A 6 kg class drone lands on two carbon skid tubes, 17 mm in outside diameter, on concrete, gravel and wet grass. Each tube end needs a foot that closes it, grips the ground and takes up to 90 N if one end touches first; a joint of 24 mm diameter on the same tube must stay off flat ground, and 147 mm of bare tube is free between it and the end. The feet are pushed on by hand and should stay on in sun and rain, 12,000 of them a year.

Grip, cushioning and a push fit all point to rubber, and EPDM stands sun and rain. The cap is pressed in one piece round a core pin.

Its bore is 16.5 mm on a 17 mm tube. The 3 % stretch holds it on over 22 mm of length, and a mouth flared to 18.2 mm starts it on the tube.

The outside is 32 mm across. That puts 7.5 mm of rubber under the tube and lifts the 24 mm joint 4 mm off flat ground. Behind the tread the body tapers to 22 mm, which saves rubber where nothing touches the ground. The closed end is 3.4 mm thick in the middle and covers the cut carbon edge. A shallow groove runs round the tread.

CAD program (build123d, mm):

```python
"""Skid cap."""

from build123d import *

SKID_D = 17
CAP_D = 32
CAP_END = 4


def half_section(profile):
    """A third number at a corner is the radius that rounds it."""
    face = Face(Wire.make_polygon([(r, 0, z) for r, z, *rounding in profile]))
    for r, z, rounding in (corner for corner in profile if len(corner) == 3):
        face = face.fillet_2d(rounding, face.vertices().sort_by_distance((r, 0, z))[:1])
    return face


def turned(profile, at=Pos(), mode=Mode.ADD):
    """A closed profile of (radius, z), revolved."""
    return revolve(half_section(profile).moved(at), Axis.Z.located(at), mode=mode)


r = CAP_D / 2
with BuildPart() as cap:
    turned([(0, 0), (SKID_D / 2 - 0.25, 0), (SKID_D / 2 - 0.25, -22), (SKID_D / 2 + 0.6, -23), (11, -23), (12, -17), (r - 1, -15), (r, -13), (r, -5), (r - 1, -4.5),
            (r - 1, -3.5), (r, -3), (r, 1), (r - 1, 3), (r - 3, CAP_END), (r - 4, CAP_END - 0.6), (0, CAP_END - 0.6)])

result = cap.part
```
